The foot carries the turning pedestal of a sprue picker on a moulding press, in oil mist; 400 are needed a year. With the turning axis at x = y = 0 and the platen at z = 0, six M10 platen screws stand at x = −95, −45 and −15, y = ±70 mm. A wear disc 12 mm thick and 194 mm across, trimmed to 168 mm in y, lies at z = 128 under three M6 screws at radius 72 mm (70°, 160°, 270°); the pedestal above it turns about a 60 mm recess, 9 mm deep. A clamp pin comes down the axis and mustn't turn: it has flats 20 mm apart from z = 139 to 150, then an M16 end. Its 40 mm washer bears upward at z = 110, above a nut 48 mm wide and 44 mm tall that needs 30 mm free below it to be threaded on. A 14 mm lever works the nut from +x, 25° each way. The picker tips the foot toward −x with 150 N m.

The foot has to be a stiff stool with a room inside for nut and lever. I sand cast it in A356 with one core: 400 a year repay a pattern, but hardly a steel die.

The room is 86 mm wide between 9 mm walls and opens toward +x, which lets the lever swing about 29° each way. The deck above it is 20 mm thick. A 44 mm hole through the sole lets a cutter face the washer's seat from below.

A 60 mm spigot rises 20 mm, through the disc and 8 mm into the pedestal. Its pocket, 20.3 mm wide, holds the pin's flats.

The sole is 15 mm thick and reaches to x = −112, because the load tips that way; two gussets stand on the same side. About that edge the rearmost screws each pull 150,000 × 97 / (2 × (97² + 67² + 17²)) = 0.5 kN, which is little for M10. The outside has 1° of draft, and machined faces carry 1.5 to 4.5 mm of stock: least at the rim under the disc, most under the middle of the sole.

The part in build123d (millimetres):

```python
"""Foot."""

import functools
import math
from build123d import *

Z = Vector(0, 0, 1)
CUT = Mode.SUBTRACT
PITCH = {3: 0.5, 4: 0.7, 5: 0.8, 6: 1, 8: 1.25, 10: 1.5, 12: 1.75, 16: 2}  # ISO 261, coarse
CLEAR = {3: 3.4, 4: 4.5, 5: 5.5, 6: 6.6, 8: 9, 12: 12.5, 16: 17}
lead_in = 0.5
draft, stock, blend = 1, 2.5, 3  # sand castings: degrees, metal left for machining, radius of inside corners
slope = math.tan(math.radians(draft))
sole_x, sole_half, sole_t = (-112, 68), 87, 15
sole_holes = [(x, y, 0) for x in (-95, -45, -15) for y in (-70, 70)]  # platen pattern, six M10
sole_hole_d = 12
foot_half_x, foot_half_y, foot_wall = 62, 52, 9
gusset_y, gusset_t, gusset_tip, gusset_top = 28, 9, -96, 52
deck_z, foot_top = 108, 128
flange_d, flange_flat, flange_t = 194, 84, 16
spigot_d, spigot_top = 60, 148
disc_screws = [(72 * math.cos(math.radians(a)), 72 * math.sin(math.radians(a))) for a in (70, 160, 270)]
pin_flats = 20
pin_thread = 16
pin_pocket = (pin_flats + 0.3, 32, 11)
washer_seat_d = 44
washer_seat_z = 110


def facing(at, way, across=None):
    """A place whose z axis points along way."""
    return Plane(origin=at, z_dir=way, x_dir=across).location


def block(xs, ys, zs, mode=Mode.ADD):
    with Locations((min(xs), min(ys), min(zs))):
        Box(*(max(s) - min(s) for s in (xs, ys, zs)), align=Align.MIN, mode=mode)


def about(size, middle=0):
    return middle - size / 2, middle + size / 2


def post(spots, way, d, length, mode=Mode.ADD):
    with Locations(*(facing(at, way) for at in spots)):
        Cylinder(d / 2, length, align=(Align.CENTER, Align.CENTER, Align.MIN), mode=mode)


def drill(spots, way, d, depth):
    post(spots, way, d, depth, CUT)


def tap(spots, way, size, depth):
    """A blind thread; its core hole goes three pitches deeper."""
    drill(spots, way, size, depth)
    drill(spots, way, round(size - PITCH[size] + 0.01, 1), depth + 3 * PITCH[size])


def polygon(points, plane=Plane.XY, r=0):
    """A sketch of one outline, with rounded corners if r is given."""
    area = sum(a[0] * b[1] - b[0] * a[1] for a, b in zip(points, [*points[1:], points[0]]))
    with BuildSketch(plane, mode=Mode.PRIVATE) as outline:
        Polygon(*(points if area > 0 else points[::-1]), align=None)
        if r:
            fillet(outline.vertices(), r)
    return outline.sketch


def corners(us, vs):
    return [(us[0], vs[0]), (us[1], vs[0]), (us[1], vs[1]), (us[0], vs[1])]


def front(y):
    """The plane at y with sketch axes x and z; it looks toward -y."""
    return Plane.XZ.offset(-y)


def turned(outline, plane=Plane.XY, mode=Mode.ADD):
    """Revolves (radius, height) points about the plane's normal."""
    revolve(polygon(outline, Plane(plane.origin, plane.x_dir, -plane.y_dir)), Axis(plane.origin, plane.z_dir), mode=mode)


def cast_round(d, z0, z1, plane=Plane.XY, mode=Mode.ADD):
    """A round that lies on the parting and is drawn along the plane's x axis: its ends are ridged for draft."""
    rise = d / 2 * slope
    with BuildPart(mode=Mode.PRIVATE) as blank:
        turned(corners((0, d / 2), (z0 - 2 * rise, z1 + 2 * rise)), plane)
        ridged = [(-d, z0 + rise), (0, z0 - rise), (d, z0 + rise), (d, z1 - rise), (0, z1 + rise), (-d, z1 - rise)]
        extrude(polygon(ridged, Plane(plane.origin, plane.x_dir, -plane.y_dir).offset(-d)), 2 * d, mode=Mode.INTERSECT)
    add(blank.part, mode=mode)


def foot_room(length):
    """The cored room for the clamp nut, open toward the lever."""
    with BuildPart() as room:
        extrude(polygon(corners(about(2 * (foot_half_y - foot_wall)), (sole_t + 4, deck_z)), Plane.YZ.offset(foot_wall - foot_half_x), 6),
                length)
        fillet(room.faces().sort_by(Axis.X)[0].edges(), 4)
    return room.part


@functools.cache
def foot_blank():
    """The foot's outside as cast, parted at x = 0."""
    x0, x1 = sole_x
    with BuildPart() as blank:
        side = [(x0, sole_half + x0 * slope), (0, sole_half), (24, sole_half - 24 * slope), (x1, foot_half_y + 3)]
        with BuildSketch(Plane.XY.offset(-10)) as plan:
            add(polygon(side + [(x, -y) for x, y in side[::-1]]))
            fillet([v for v in plan.vertices() if abs(v.X) > 1], 9)
        extrude(amount=30)
        low = -stock + x0 * slope
        wedge = [(x0 - 1, low - (x0 - 1) * slope), (0, low), (x1 + 1, low + (x1 + 1) * slope), (x1 + 1, sole_t - (x1 + 1) * slope),
                 (0, sole_t), (x0 - 1, sole_t + (x0 - 1) * slope)]
        extrude(polygon(wedge, front(100)), 200, mode=Mode.INTERSECT)
        waisted = foot_half_y - foot_half_x * slope
        with BuildSketch(Plane.XY.offset(5)) as column:
            add(polygon([(-foot_half_x, -waisted), (0, -foot_half_y), (foot_half_x, -waisted), (foot_half_x, waisted), (0, foot_half_y),
                         (-foot_half_x, waisted)]))
            fillet([v for v in column.vertices() if abs(v.X) > 1], 7)
        extrude(amount=foot_top - 10)
        fillet(blank.edges(Select.NEW), blend)
        cast_round(flange_d, foot_top - flange_t + 1, foot_top + stock - 1)
        fillet(blank.edges(Select.NEW), blend)
        for s in (-1, 1):
            flat = [(-70, s * (flange_flat - 70 * slope)), (0, s * flange_flat), (70, s * (flange_flat - 70 * slope)), (70, s * 110),
                    (-70, s * 110)]
            extrude(polygon(flat, Plane.XY.offset(deck_z - 10)), 40, mode=CUT)
            loft([polygon(corners(about(t, s * gusset_y), (z0, z1)), Plane.YZ.offset(x))
                  for x, t, z0, z1 in ((2 - foot_half_x, gusset_t, 6, gusset_top), (gusset_tip, gusset_t - 2, 7, 12))])
        cast_round(spigot_d + 2 * stock, foot_top - 5, spigot_top + stock - 0.5)
        fillet(blank.edges(Select.NEW), 2)
    return blank.part


with BuildPart() as foot:
    add(foot_blank())
    add(foot_room(2 * foot_half_x + 10), mode=CUT)
    block((-130, 130), (-100, 100), (-10, 0), CUT)
    r = spigot_d / 2 - 0.04
    turned([(r, foot_top), (110, foot_top), (110, 160), (0, 160), (0, spigot_top), (r - lead_in, spigot_top),
            (r, spigot_top - lead_in)], mode=CUT)
    extrude(polygon(corners(about(pin_pocket[0]), about(pin_pocket[1])), Plane.XY.offset(spigot_top), 5.5), -pin_pocket[2], mode=CUT)
    drill([(0, 0, spigot_top)], -Z, CLEAR[pin_thread], 50)
    drill([(0, 0, 0)], Z, washer_seat_d, washer_seat_z)
    tap([(x, y, foot_top) for x, y in disc_screws], -Z, 6, 10)
    drill(sole_holes, Z, sole_hole_d, sole_t + 1)

result = foot.part
```
